The lower plate of a walking robot's foot passes the floor's push into three load cells. From the point under the ankle, the cells, 30 mm across with M6 threads, stand on it 50 mm forward at ±50 mm and 84 mm back on the middle line; a wearing tread of the same outline, with M4 threads 122 mm forward at ±76 mm and 110 mm back at ±58 mm, lies flat against it below and must come off alone; and a tilt sensor with two M4 screws 24 mm apart sits on top, 94 mm forward and 48 mm to the foot's outer side. Support must reach at least 150 mm forward, 100 mm back and 70 mm to each side, the feet stand 220 mm apart, and 1.3 kN may land on the toe edge. Left and right feet together make four a year.

The outline runs 170 mm forward and 120 mm back. It is 174 mm wide at the toes, which leaves 46 mm between the feet, and 144 mm at the heel. Such a flat shape is laser-cut from 6061-T6 and then drilled in a jig.

The toe overhangs the front cells by 120 mm, so 1.3 kN there makes 156 N m. Across the cells' screw holes about 147 mm of width is left, and at 8 mm thickness that gives about 100 MPa, before the tread helps. Half the thickness would see four times as much.

The cells' screws enter from below and are countersunk, so that the tread lies flat. The tread's own screws pass down through clearance holes and can be undone from above without touching a cell. Sensor threads are drilled on both sides, so one plate serves either foot.

CAD program (build123d, mm):

```python
"""Sole plate."""

from build123d import *

CLEAR = {3: 3.4, 4: 4.5, 5: 5.5, 6: 6.6, 8: 9}
SUNK_HEAD = 2.24  # ISO 10642, in diameters
TOE, FOOT_L, TOE_W, HEEL_W, ARCH = -170, 290, 174, 144, (-25, 5)
SOLE_T = 8
CELLS = [(-50, -50), (50, -50), (0, 84)]
TREAD_SCREWS = [(-76, -122), (76, -122), (-58, 110), (58, 110)]
TILT_AT = (48, -94)
TILT_SCREW = 12
DOWN = (Align.CENTER, Align.CENTER, Align.MAX)
Z = Vector(0, 0, 1)
SIDES = (-1, 1)


def outline(*corners, mode=Mode.ADD):
    """A polygon in the open sketch; a corner (u, v, r) is rounded."""
    face = Face(Wire.make_polygon([c[:2] for c in corners]))
    for u, v, r in (c for c in corners if len(c) > 2):
        face = face.fillet_2d(r, [face.vertices().sort_by_distance((u, v, 0))[0]])
    add(face if face.normal_at().Z > 0 else -face, mode=mode)


def both_sides(*corners):
    """The corners of a right half, followed by their mirror images."""
    return [*corners, *((-c[0], *c[1:]) for c in reversed(corners))]


def level(points, z):
    return [(x, y, z) for x, y in points]


def drill(points, out, d, depth, lead=0):
    """Holes at points on a face that looks toward out."""
    with Locations(*[Plane(p, z_dir=out).location for p in points]):
        Cylinder(d / 2, depth, align=DOWN, mode=Mode.SUBTRACT)
        if lead:
            Cone(d / 2, d / 2 + lead, lead, align=DOWN, mode=Mode.SUBTRACT)


def countersink(points, out, size, depth):
    drill(points, out, CLEAR[size], depth, (SUNK_HEAD * size - CLEAR[size]) / 2)


def footprint():
    outline(*both_sides((TOE_W / 2, TOE, 18), (TOE_W / 2, ARCH[0], 20), (HEEL_W / 2, ARCH[1], 20), (HEEL_W / 2, TOE + FOOT_L, 12)))


with BuildPart() as sole:
    with BuildSketch():
        footprint()
    extrude(amount=SOLE_T)
    countersink(level(CELLS, 0), -Z, 6, SOLE_T)
    drill(level(TREAD_SCREWS, SOLE_T), Z, CLEAR[4], SOLE_T)
    drill([(s * TILT_AT[0] + t * TILT_SCREW, TILT_AT[1], SOLE_T) for s in SIDES for t in SIDES], Z, 4, SOLE_T)

result = sole.part
```
